Along each lower flank of an ROV's hull runs an open slot with a 6 mm tie rod in it, and this part closes the slot against lines, weed and knocks. With the hull's lower edge and one end as datum, the flank is flat and 217 mm long, the slot lies 10 to 22 mm up, and M4 threads sit 6 mm up at 29, 89, 149 and 209 mm. There are four such flanks, in mirrored pairs, which makes 80 parts a year. They see fresh and sea water but no steady load.

With no steady load to carry, a flat strip is enough. I cut it by laser from 3 mm 6061-T6, tumble its edges and anodise it.

It is 217 mm long and 22 mm high, so it runs the length of the flank and ends level with the slot's upper edge. All four 4.5 mm holes lie in the band below the slot, where there is solid metal behind them. An M4 button head, 7.6 mm across, reaches 9.8 mm up and just clears the slot.

The hole pattern is not symmetrical along the length, but both faces are plain. Turned over, the same strip fits the mirrored flank, so one part number serves all four places. Corners have a 1 mm radius.

The part in CadQuery (millimetres):

```python
"""Lower rail. x runs along the hull from the vehicle's middle, so the end that serves as datum lies at x = 115; y = 0 is the hull's lower edge, and z = 0 the middle of the strip's thickness."""

import cadquery as cq

CLEAR = {2: 2.4, 3: 3.4, 4: 4.5, 5: 5.5, 6: 6.6, 10: 10.5}
HULL_IN, HULL_OUT = 115, 332
HULL_HALF_H = 60
RAIL_T, RAIL_H, RAIL_SCREW_Z, RAIL_SCREW_X = 3, 22, -54, [144 + 60 * i for i in range(4)]

rail = (
    cq.Workplane("XY", origin=((HULL_IN + HULL_OUT) / 2, RAIL_H / 2, 0))
    .box(HULL_OUT - HULL_IN, RAIL_H, RAIL_T)
    .edges("|Z")
    .fillet(1)
    .faces(">Z")
    .workplane(origin=(0, 0, 0))
    .pushPoints([(x, HULL_HALF_H + RAIL_SCREW_Z) for x in RAIL_SCREW_X])
    .hole(CLEAR[4])
)

result = rail
```
